- The core of a laser cutting head. Heights are from its lower face; other sizes from the beam.
- Slide behind: face at 28 mm; M4 threads 24 mm to each side, at 57 and 87 mm.
- Focus lens cell: 36 mm across, 14 mm high, underside at 43 mm. Two M5 screws against two spring plungers shift it 1 mm each way.
- Lens carrier above: 39.94 mm across, from 57.15 to 101.5 mm, under a tube with M3 screws on a 34 mm square.
- Window drawer: 38 x 18 mm, from the front, at the lower face, held by an M4 screw in the middle of the front at 24.5 mm. Gas pushes it up with 700 N.
- Nozzle cone below: M3 screws at (±9, ±23), 3 mm pins at (0, ±24).
- Water cooling, by M5 fittings.
- Bolted on: a sensor amplifier in front, by M3 screws 10 mm to each side at 80 mm; a conduit stay at the right side, seen from the front, by M5 screws 21 mm behind the beam at 40 and 72 mm.
- 30 a year.

All the optics must share one line, so one block holds them, and its bores are cut from above in one clamping: 40 mm for the carrier, 38 mm for the cell, which leaves its 1 mm each way, and 24 mm for the light. The carrier stands on its own step 0.15 mm above the cell, so the cell stays free to shift.

The block is 56 x 60 x 102 mm of 6061, which carries heat well to a 4.2 mm water channel drilled straight across. From below, a slot 38.2 mm wide takes the drawer; its roof bears the gas's push.

Four M4 screws go in from the front and pass right through to the slide, so the head comes off without disturbing the optics. They leave only 1.75 mm of wall beside the carrier's bore, the block's thinnest place. It is anodised, with its fits masked.

CAD program (CadQuery, mm):

```python
"""Head body. The beam is the z axis, and z = 0 lies 30 mm above the lower face; +x points back, to the slide."""

import cadquery as cq

PITCH = {3: 0.5, 4: 0.7, 5: 0.8, 6: 1, 8: 1.25, 10: 1.5, 12: 1.75, 16: 2, 20: 2.5, 24: 3}
CLEARANCE = {3: 3.4, 4: 4.5, 5: 5.5, 6: 6.6, 8: 9, 10: 11, 12: 13.5, 16: 17.5, 20: 22}
WAYS = {"+X": (1, 0, 0), "-X": (-1, 0, 0), "+Y": (0, 1, 0), "-Y": (0, -1, 0), "+Z": (0, 0, 1), "-Z": (0, 0, -1)}


class Holes:
    """Like holes in one face. The points are the two coordinates that lie in that face."""

    def __init__(self, face, level, points, d, depth, kind="drilled", through=True, seat=(0, 0)):
        self.face = face
        self.level = level
        self.points = points
        self.d = d
        self.depth = depth
        self.kind = kind  # drilled, reamed or tapped
        self.through = through
        self.seat = seat  # counterbore: diameter, depth

    def pitch(self):
        return PITCH[self.d] if self.kind == "tapped" else 0

    def mouths(self):
        at = "XYZ".index(self.face[1])
        return [(*point[:at], self.level, *point[at:]) for point in self.points]


def clear(face, level, points, screw, depth, seat=(0, 0)):
    return Holes(face, level, points, CLEARANCE[screw], depth, seat=seat)


def tapped(face, level, points, screw, depth, through=False):
    return Holes(face, level, points, screw, depth, "tapped", through)


def reamed(face, level, points, d, depth, through=False):
    return Holes(face, level, points, d, depth, "reamed", through)


def corners(x, y, centre=(0, 0)):
    return [(centre[0] + i * x, centre[1] + j * y) for i, j in ((1, 1), (-1, 1), (-1, -1), (1, -1))]


BREAKAWAY_TOP = 54
SLIDER_AT = 42
SLIDER_TOP = BREAKAWAY_TOP + 35
BODY_ENDS, BODY_SIZE = (-30, 72), (56, 60)
SLIDER_TAPS = tapped("+Z", SLIDER_TOP, corners(15, 24, (SLIDER_AT, 0)), 4, 8, True)
BODY_HOLES = clear("-X", -BODY_SIZE[0] / 2, [(y, x) for x, y in SLIDER_TAPS.points], 4, BODY_SIZE[0], (8, 8))
NOZZLE_TIP = -132
LENS_THICK = 6
WINDOW_THICK = 5
LIGHT_WAY = 24
LENS_FOCUS = 150
STAND_OFF = 1
FOCUS_LEVEL = NOZZLE_TIP - STAND_OFF + LENS_FOCUS + 0.3 * WINDOW_THICK - LENS_THICK / 2
OPTIC_POINTS, CONE_POINTS, CONE_PINS = corners(17, 17), corners(9, 23), [(0, -24), (0, 24)]
BODY_TAPS = [tapped(face, level, points, 3, 7) for face, level, points in zip(("-Z", "+Z"), BODY_ENDS, (CONE_POINTS, OPTIC_POINTS))]
BODY_PINS = reamed("-Z", BODY_ENDS[0], CONE_PINS, 3, 4)
BODY_WATER = Holes("+Y", BODY_SIZE[1] / 2, [(-21, 5)], 4.2, BODY_SIZE[1])
BODY_WATER_TAPS = [tapped(face, side * BODY_WATER.level, BODY_WATER.points, 5, 7, True) for face, side in (("+Y", 1), ("-Y", -1))]
CELL, CELL_ROOM, CELL_FLOOR, CELL_HEIGHT = 36, 38, FOCUS_LEVEL - 2.5, 14
CENTRING_SCREW = (5, 10)
CENTRING_TAPS = [tapped(sign + axis, side * size / 2, [(0, CELL_FLOOR + CELL_HEIGHT / 2)], CENTRING_SCREW[0], (size - CELL) / 2, True) for sign, side in (("-", -1), ("+", 1)) for axis, size in zip("XY", BODY_SIZE)]
CELL_PLAY = 0.15
CARRIER, CARRIER_SEAT = 40, CELL_FLOOR + CELL_HEIGHT + CELL_PLAY
BODY_BORES, BODY_LEAD_IN = [(CARRIER, CARRIER_SEAT, BODY_ENDS[1]), (CELL_ROOM, CELL_FLOOR, CARRIER_SEAT), (LIGHT_WAY, *BODY_ENDS)], 0.5
DRAWER = (38, 18)
DRAWER_TOP = BODY_ENDS[0] + DRAWER[1]
DRAWER_WAY = DRAWER[0] + 2 * 0.1
BODY_DRAWER_TAP = tapped("-X", -BODY_SIZE[0] / 2, [(0, DRAWER_TOP + 6.5)], 4, 8)
AMPLIFIER_LEVEL = 50
BODY_AMPLIFIER_TAPS = tapped("-X", -BODY_SIZE[0] / 2, [(y, AMPLIFIER_LEVEL) for y in (-10, 10)], 3, 6.5)
STAY_THICK = 10
STAY_BACK = 26
STAY_LEVELS = (10, 42)
BODY_STAY_TAPS = tapped("-Y", -BODY_SIZE[1] / 2, [(STAY_BACK - STAY_THICK / 2, level) for level in STAY_LEVELS], 5, 11)


def drill(body, *groups):
    """Cuts the holes. Under a blind thread the core hole goes three pitches further, and under a blind reamed hole 1 mm."""
    for group in groups:
        cuts = [(group.d, group.depth), group.seat]
        if group.kind == "tapped" and not group.through:
            cuts.append((group.d - group.pitch(), group.depth + 3 * group.pitch()))
        if group.kind == "reamed" and not group.through:
            cuts.append((group.d - 0.2, group.depth + 1))
        for mouth in group.mouths():
            plane = cq.Plane(origin=mouth, normal=WAYS[group.face])
            for d, depth in cuts:
                if d:
                    body = body.cut(cq.Workplane(plane).circle(d / 2).extrude(-depth))
    return body


piece = cq.Workplane("XY", origin=(0, 0, BODY_ENDS[0])).box(*BODY_SIZE, BODY_ENDS[1] - BODY_ENDS[0], centered=(True, True, False))
for d, start, end in BODY_BORES:
    piece = piece.cut(cq.Workplane("XY", origin=(0, 0, start)).circle(d / 2).extrude(end - start))
piece = piece.faces(">Z").edges("%CIRCLE").chamfer(BODY_LEAD_IN)

drawer_way = (
    cq.Workplane("XY", origin=(-BODY_SIZE[0] / 2, 0, BODY_ENDS[0]))
    .slot2D(BODY_SIZE[0] + DRAWER_WAY, DRAWER_WAY)
    .extrude(DRAWER[1])
)
piece = piece.cut(drawer_way)
piece = drill(piece, BODY_HOLES, BODY_WATER, *BODY_WATER_TAPS, *BODY_TAPS, BODY_PINS, *CENTRING_TAPS, BODY_DRAWER_TAP, BODY_AMPLIFIER_TAPS, BODY_STAY_TAPS)

result = piece
```
